A bench instrument needs the lower half of its case, which houses a mains supply and carries the upper half. Datum: middle of the plan, y rearward, z up from the bench.

- Upper half: 300 mm wide at the seam, z 117.5, with its back at y 220. Its front slopes at 47°; the underside passes y -168.2, z 75.3. The seam follows it up to y -138.2, z 107.5, then runs straight to y -99, z 117.5, and level from there to the back. A skirt 1.15 mm thick hangs 3 mm below the seam at sides and back, from y -73 rearward.
- Its screw bosses end at z 48 at (±130, -180), and at z 88 at (±130, -62), (±130, 10) and (±130, 165).
- Chassis: underside at z 16.5, screws at (±85, -100) and (±85, 130). Its rear fittings, within x ±88 and z 26 to 89, stay reachable.
- A USB socket, 15.7 x 7.7 mm, snaps into a 2.5 mm panel: right side, y -142, z 60, turned 47°.
- Cooling air enters below.
- Feet 4 mm high.
- Load: 8.7 kg plus a 100 N push, 185 N.
- Alcohol wiping.
- 3,000 a year.

This shell has to enclose mains parts, carry 185 N and meet the upper half all round. I mould it in PC-ABS V0, which is flame-retardant, with 2.5 mm walls that suit the USB socket's snaps and 1° of draft.

Eight pillars rise to the upper half's bosses. Each is 17 mm across at the foot, with a 13 mm well from below. That keeps its wall near 2 mm and lets a short screw sit just under the boss.

Along the sides and back, from y -73 rearward, the rim steps in to a tongue 1.15 mm thick and 3 mm high. The skirt hangs outside it with 0.2 mm of play, so liquid running down the case passes the joint there. Ahead of y -73 the two halves only butt, and liquid can seep in.

Four 8 mm bosses hold the chassis 10 mm above the inner floor. Nineteen slots, 3 x 45 mm, let air in through the floor. A 184 x 72 mm rear window clears the chassis fittings, and slides form it and the USB opening.

CAD program (CadQuery, mm):

```python
"""Tub."""

import math
import cadquery as cq

SIDES = (-1, 1)
WALL, DRAFT, LEAST_DRAFT, PLAY = 2.5, 1, 0.6, 0.2
SLOPE = math.tan(math.radians(DRAFT))
BOSS_D, PILOT_D, CLEAR_D = 7.5, 2.8, 3.9  # for 3.5 thread-forming screws
WIDTH = 300
REAR = 220
FLOOR_Z, DECK_Z, BROW_Z = 4, 120, 130
SEAM_Z = DECK_Z - WALL
LAP, SKIRT_T = 3, (WALL - PLAY) / 2  # the deck's skirt hangs over a tongue on the tub
CHIN_Y, BROW_Y = -206, -87
FACE_Y, FACE_Z, FACE_TILT, FACE_H, FACE_R, FACE_EDGE = -170, 77, 47, 146, 28, 6
FACE = cq.Plane(
    origin=(0, FACE_Y, FACE_Z),
    xDir=(1, 0, 0),
    normal=(0, -math.sin(math.radians(FACE_TILT)), math.cos(math.radians(FACE_TILT))),
)
PAN_Y = (-73, 214.8)
PILLARS = {(s * 130, y): top for s in SIDES for y, top in ((-180, 48), (-62, 88), (10, 88), (165, 88))}  # place: height
USB_AT = (-142, 60)  # for a USB-A panel socket
CHASSIS_Y = (-120, 215)
CHASSIS_Z = 16.5
CHASSIS_SCREWS = [(s * 85, y) for s in SIDES for y in (-100, 130)]
WINDOW_W, WINDOW_H, WINDOW_Z = 184, 72, 56


def peg(place, d, start, end, draft=DRAFT):
    """A round boss or hole, narrowing from start to end."""
    high = abs(end - start)
    return cq.Solid.makeCone(
        d / 2,
        d / 2 - high * math.tan(math.radians(draft)),
        high,
        cq.Vector(*place, start),
        cq.Vector(0, 0, 1 if end > start else -1),
    )


def on_face(v, w):
    """The (y, z) of a point v up the sloping face and w out of it."""
    return FACE.toWorldCoords((0, v, w)).toTuple()[1:]


def case_form(inset=0, round_face=True):
    """The outside of the base, or what lies an inset within it."""
    def section(top, bottom, top_r, bottom_r):
        corners = [
            cq.Vector(s * (WIDTH / 2 - inset - (SEAM_Z - z) * SLOPE), y, z)
            for s, (y, z) in ((-1, top), (-1, bottom), (1, bottom), (1, top))
        ]
        face = cq.Face.makeFromWires(cq.Wire.makePolygon(corners, close=True))
        for (_, z), r in ((top, top_r), (bottom, bottom_r)):
            face = face.fillet2D(r - inset, [v for v in face.Vertices() if abs(v.Z - z) < 1e-4])
        return face.outerWire()

    top, bottom, back = BROW_Z - inset, FLOOR_Z + inset, REAR - inset
    loft = cq.Solid.makeLoft([
        section(on_face(FACE_H / 2 - 0.45 * inset, -inset), on_face(0.7 * inset - FACE_H / 2, -inset), FACE_R, FACE_R),
        section((BROW_Y - 3, top), (CHIN_Y + 0.6 * inset, bottom), 16, 32),
        section((back, top), (back - 2, bottom), 8, 30),
    ], True)
    form = cq.Workplane(obj=loft).clean().faces(">Y").edges().fillet(5 - inset)
    if round_face:
        front = cq.selectors.NearestToPointSelector((0, FACE_Y, FACE_Z))
        form = form.faces(front).edges().fillet(FACE_EDGE - inset)
    return form


def under_seam():
    """All that lies below the joint between tub and deck."""
    nose = on_face(-FACE_H, -WALL)
    return (
        cq.Workplane("YZ")
        .polyline([
            nose,
            (2 * REAR, nose[1]),
            (2 * REAR, SEAM_Z),
            (BROW_Y - 12, SEAM_Z),
            on_face(FACE_H / 2 - FACE_R - 1, -WALL),
        ])
        .close()
        .extrude(WIDTH, both=True)
    )


def skirt(play=0):
    """The outer half of the wall, just under the seam, along the sides and the back."""
    y0 = PAN_Y[0] - play
    return (
        cq.Workplane("XY", origin=(0, y0, SEAM_Z - LAP))
        .box(2 * WIDTH, 2 * REAR - y0, LAP, centered=(True, False, False))
        .cut(case_form(SKIRT_T + play))
    )


def rear_window(out=5):
    return (
        cq.Workplane("XZ", origin=(0, REAR + out, WINDOW_Z))
        .rect(WINDOW_W, WINDOW_H)
        .extrude(REAR + out - CHASSIS_Y[1])
        .edges("|Y")
        .fillet(5)
    )


def usb_window(out=5):
    return (
        cq.Workplane("YZ", origin=(WIDTH / 2 - 5, *USB_AT))
        .transformed(rotate=(0, 0, FACE_TILT))
        .rect(16, 8)
        .extrude(5 + out)
        .edges("|X")
        .fillet(1)
    )


pillars = cq.Workplane().newObject([peg(place, 17, FLOOR_Z, top) for place, top in PILLARS.items()])
pillar_wells = cq.Workplane().newObject([peg(place, 13, FLOOR_Z - 1, top - WALL) for place, top in PILLARS.items()])
pillar_holes = (
    cq.Workplane("XY", origin=(0, 0, FLOOR_Z))
    .pushPoints(list(PILLARS))
    .circle(CLEAR_D / 2)
    .extrude(SEAM_Z - FLOOR_Z)
)
bosses = cq.Workplane().newObject([peg(p, BOSS_D + 0.5, FLOOR_Z + 1, CHASSIS_Z) for p in CHASSIS_SCREWS])
pilots = cq.Workplane().newObject([peg(p, PILOT_D, CHASSIS_Z, FLOOR_Z + WALL, LEAST_DRAFT) for p in CHASSIS_SCREWS])
air_inlet = (
    cq.Workplane("XY", origin=(0, -152.5, FLOOR_Z - 1))
    .rarray(8, 1, 19, 1)
    .rect(3, 45)
    .extrude(WALL + 2)
    .edges("|Z")
    .fillet(1)
)

tub = (
    case_form()
    .cut(case_form(WALL, round_face=False).cut(pillars))
    .intersect(under_seam())
    .cut(skirt(PLAY))
    .cut(pillar_wells)
    .cut(pillar_holes)
    .union(bosses)
    .cut(pilots)
    .cut(air_inlet)
    .cut(rear_window())
    .cut(usb_window())
)

result = tub
```
